At the end of a robot's wrist a reducer sits on the wrist's face, the datum here, with a 95 mm flange 8 mm thick and a 74 mm body that runs on to 16 mm and has an O-ring at 12.2 mm. This part clamps the flange by twelve M3 threads in the wrist, 9 mm deep and spaced evenly on an 84 mm circle, seals on that O-ring, and carries an end ring that seats in flange sealant at 18 mm, centres on a 106 mm diameter over the last 4 mm and brings six M3 screws on the same circle. It passes a peak torque of 30 N m and up to 30 N m of bending in wet abrasive dust; make 300 a year.

A plain ring with good concentricity is lathe work, here from 6061 tube, then drilled, tapped and painted. Only the outside below 14 mm gets paint and all else is masked: the end ring's register has 0.04 mm of play on its diameter, and a coat of 0.06 mm would add 0.12 mm.

It rests on the reducer's flange at 8 mm and stops 0.2 mm short of the wrist's face, so all the screw force goes into the flange. The 74.2 mm bore starts with a 20° cone, 2 mm long, which squeezes the O-ring in without cutting it.

Twelve 3.4 mm holes have 6 mm counterbores down to 13 mm, so the heads lie below the face that the end ring covers. An M3 x 20 then enters the wrist by 7 mm. The peak torque puts 30 / 0.042 = 714 N on the circle, or 60 N a screw, which friction holds.

Six M3 threads for the end ring sit between those holes on the same circle. The outside is 106 mm and serves as the end ring's register.

The part in FreeCAD (millimetres):

```python
"""Seal ring."""

import math
import FreeCAD as App
import Part
from FreeCAD import Vector

PLAY = 0.04  # off each spigot's diameter
RING_LEAD_L, RING_LEAD_SLANT = 2, 20  # the cone that leads an O-ring into its bore
RING_LEAD_W = RING_LEAD_L * math.tan(math.radians(RING_LEAD_SLANT))
SEAL_RING_R = 53
SEAL_RING_L = 18


def polar(r, angle):
    return r * math.cos(math.radians(angle)), r * math.sin(math.radians(angle))


def ring(r, count, start=0):
    return [polar(r, start + 360 * k / count) for k in range(count)]


CLEARANCE = {3: 3.4, 4: 4.5, 5: 5.5, 6: 6.6, 8: 9}


def holes(z, spots, d, depth):
    """Cylinders that go down from z at the spots."""
    return [Part.makeCylinder(d / 2, depth, Vector(x, y, z - depth)) for x, y in spots]


# A strain wave unit. Its flange seats on z = 0 and its output looks up.
WAVE_20_FLANGE_D = 95
WAVE_20_FLANGE_T = 8
WAVE_20_CIRCLE = 84
WAVE_20_SCREW = 3
WAVE_20_BODY_D = 74

J6_SPOTS = ring(WAVE_20_CIRCLE / 2, 12, 15)


def broken(section, *corners_at, size):
    """The section with chamfers at those of its corners."""
    out = []
    for k, p in enumerate(section):
        if k in corners_at:
            for q in (section[k - 1], section[(k + 1) % len(section)]):
                way = Vector(q[0] - p[0], q[1] - p[1], 0).normalize() * size
                out.append((p[0] + way.x, p[1] + way.y))
        else:
            out.append(p)
    return out


def spin(section):
    """A solid of revolution from its half section (r, z)."""
    points = [Vector(r, 0, z) for r, z in section]
    face = Part.Face(Part.makePolygon(points + points[:1]))
    return face.revolve(Vector(0, 0, 0), Vector(0, 0, 1), 360)


def spigot(d, play=PLAY):
    return (d - play) / 2


def ring_lead(r, z):
    """The mouth of a bore that an O-ring enters from below."""
    return [(r, z + RING_LEAD_L), (r + RING_LEAD_W, z)]


SEAL_RING_SEAT = 13
SEAL_RING_SECTION = broken([
    (WAVE_20_FLANGE_D / 2, 0.2),
    (spigot(2 * SEAL_RING_R), 0.2),
    (spigot(2 * SEAL_RING_R), SEAL_RING_L),
    (WAVE_20_BODY_D / 2 + 0.1, SEAL_RING_L),
    *ring_lead(WAVE_20_BODY_D / 2 + 0.1, WAVE_20_FLANGE_T),
    (WAVE_20_FLANGE_D / 2, WAVE_20_FLANGE_T),
], 0, 2, size=0.3)
SEAL_RING_HOLES = (
    holes(SEAL_RING_L, J6_SPOTS, 6, SEAL_RING_L - SEAL_RING_SEAT)
    + holes(SEAL_RING_SEAT, J6_SPOTS, CLEARANCE[WAVE_20_SCREW], SEAL_RING_SEAT - WAVE_20_FLANGE_T)
)
SEAL_RING_THREADS = holes(SEAL_RING_L, ring(WAVE_20_CIRCLE / 2, 6), 3, SEAL_RING_L - WAVE_20_FLANGE_T)

ring_ = spin(SEAL_RING_SECTION)
ring_ = ring_.cut(SEAL_RING_HOLES)
ring_ = ring_.cut(SEAL_RING_THREADS)

result = ring_
Part.show(result)
```
